A tiny motor needs a pinion for the first reduction of a servo, about 4.9:1. Datum: the motor's front face on the shaft axis, z up; mm. The steel shaft is 0.6 in diameter and ends at z 0.9. From z 0.15 to 0.65 it has a straight knurl of ten ridges, 0.02 proud. The mating wheel's axis is 3.975 away: 44 teeth, module 0.15, 20° pressure angle, profile shift -0.4, face from z 0.15 to 0.75, 0.03 backlash in the mesh. The motor goes in from below with that wheel already in place. The pinion passes through a 2.6 hole, and another wheel turns above it at z 2.5. It carries 0.65 mN·m at stall and runs at up to 20,000 rpm, greased, in damp air. Quantity: 200,000 a year.

The ratio and the centre distance give nine teeth of module 0.15. So few teeth have weak roots, so the profile is shifted by +0.4, matching the wheel, and the roots are full rounds. The flanks run 0.03 mm inside the base circle to clear the wheel's tips.

Tooth force at stall is 0.65 / 0.675 = 0.96 N. The estimated root stress is 23 MPa, against about 65 for acetal. Acetal also runs well at speed and hardly swells in damp air, so the press fit keeps its grip.

The bore is blind, 0.75 mm deep, and stops on the shaft's end, which sets the height. The pinion is 1.6 mm high, so 0.85 mm above the bore is solid. The mould is gated in the middle of that closed top and fills all the teeth evenly. The top of the teeth is chamfered 0.15 mm to slide into the wheel from below.

The part in build123d (millimetres):

```python
"""Motor pinion. Its lower face is z = 0 here, 0.15 above the motor's front face."""

import math
from build123d import *

LEAD_IN = 0.15
BORE_LEAD_IN = 0.1
MESHES = [
    (9, 44, 0.15, 20, 0.4, 0.9, 1.0),
    (12, 44, 0.15, 20, 0.25, 1.05, 0.9),
    (10, 32, 0.2, 20, 0.6, 0.8, 1.2),
    (8, 20, 0.3, 22.5, 0.25, 0.95, 0.95),
]
BACKLASH = 0.03  # in each mesh, on the pitch circle
PINION_FLANK = 1.1
ROOT_RELIEFS = [0.03, 0, 0, 0.02]  # the pinions' flanks run on so far inside the base circle, to clear the wheels' tips
PINION_HIGH = 1.6
PINION_BORE_DEEP = 0.75
MOTOR_SHAFT_D = 0.6
UP = (Align.CENTER, Align.CENTER, Align.MIN)


def level(z):
    return Plane.XY.offset(z)


def polar(radius, angle):
    return radius * math.cos(angle), radius * math.sin(angle)


def edges_at(part, z):
    """The edges that lie level at that height."""
    return ShapeList(e for e in part.edges() if all(abs(e.position_at(t).Z - z) < 1e-3 for t in (0, 0.5, 1)))


def rims(part, z, radius):
    """The round edges of that radius at that height."""
    return [e for e in edges_at(part, z).filter_by(GeomType.CIRCLE) if abs(e.radius - radius) < 1e-3]


def tip_radius(teeth, module, shift, addendum):
    return module * (teeth / 2 + shift + addendum)


def toothed(teeth, module, pressure_angle, shift, addendum, flank, gap_at, gaps, relief=0):
    """An involute gear's section, thinned by half the backlash, with that many tooth gaps; the middle one is at the angle gap_at."""
    pressure = math.radians(pressure_angle)
    pitch = module * teeth / 2
    base, tip = pitch * math.cos(pressure), tip_radius(teeth, module, shift, addendum)
    foot = max(base, pitch + module * (shift - flank))

    def half_gap(radius):
        slope = math.acos(base / max(radius, base))
        return (math.pi / 2 - 2 * shift * math.tan(pressure) + BACKLASH / 2 / module) / teeth + math.tan(slope) - slope - math.tan(pressure) + pressure

    radii = [foot + (tip + 0.05 * module - foot) * (k / 5) ** 1.5 for k in range(6)]
    if relief:
        radii.insert(0, foot - relief)
    left, right = ([polar(r, side * half_gap(r)) for r in radii] for side in (1, -1))
    with BuildSketch() as gap:
        with BuildLine():
            Spline(left)
            TangentArc(left[0], right[0], tangent=polar(-1, half_gap(foot) + math.acos(base / foot)))
            Spline(right)
            Polyline(left[-1], (tip + module, 0), right[-1])
        make_face()
    with BuildSketch() as gear:
        Circle(tip)
        with PolarLocations(0, gaps, start_angle=gap_at - gaps // 2 * 360 / teeth, angular_range=gaps * 360 / teeth):
            add(gap.sketch, mode=Mode.SUBTRACT)
    return gear.sketch


def pinion_tip(mesh):
    teeth, _, module, _, shift, addendum, _ = MESHES[mesh]
    return tip_radius(teeth, module, shift, addendum)


def tip_chamfer(radius, size):
    """The ring that a chamfer takes off the top of teeth that end at z = 0."""
    with BuildPart() as ring:
        with BuildSketch(Plane.XZ):
            Polygon((radius - 2 * size, size), (radius + size, -2 * size), (radius + size, size), align=None)
        revolve(axis=Axis.Z)
    return ring.part


def pinion_teeth(mesh, toward, high):
    """The pinion of a mesh, with a tooth toward its wheel; the top is chamfered to slide into mesh."""
    teeth, _, module, pressure_angle, shift, addendum, _ = MESHES[mesh]
    with BuildPart() as pinion:
        extrude(toothed(teeth, module, pressure_angle, shift, addendum, PINION_FLANK, toward + 180 / teeth, teeth, ROOT_RELIEFS[mesh]), amount=high)
        with Locations(level(high)):
            add(tip_chamfer(pinion_tip(mesh), LEAD_IN), mode=Mode.SUBTRACT)
    return pinion.part


with BuildPart() as pinion:
    add(pinion_teeth(0, 0, PINION_HIGH))
    Cylinder(MOTOR_SHAFT_D / 2, PINION_BORE_DEEP, align=UP, mode=Mode.SUBTRACT)
    chamfer(rims(pinion, 0, MOTOR_SHAFT_D / 2), BORE_LEAD_IN / 2)

result = pinion.part
```
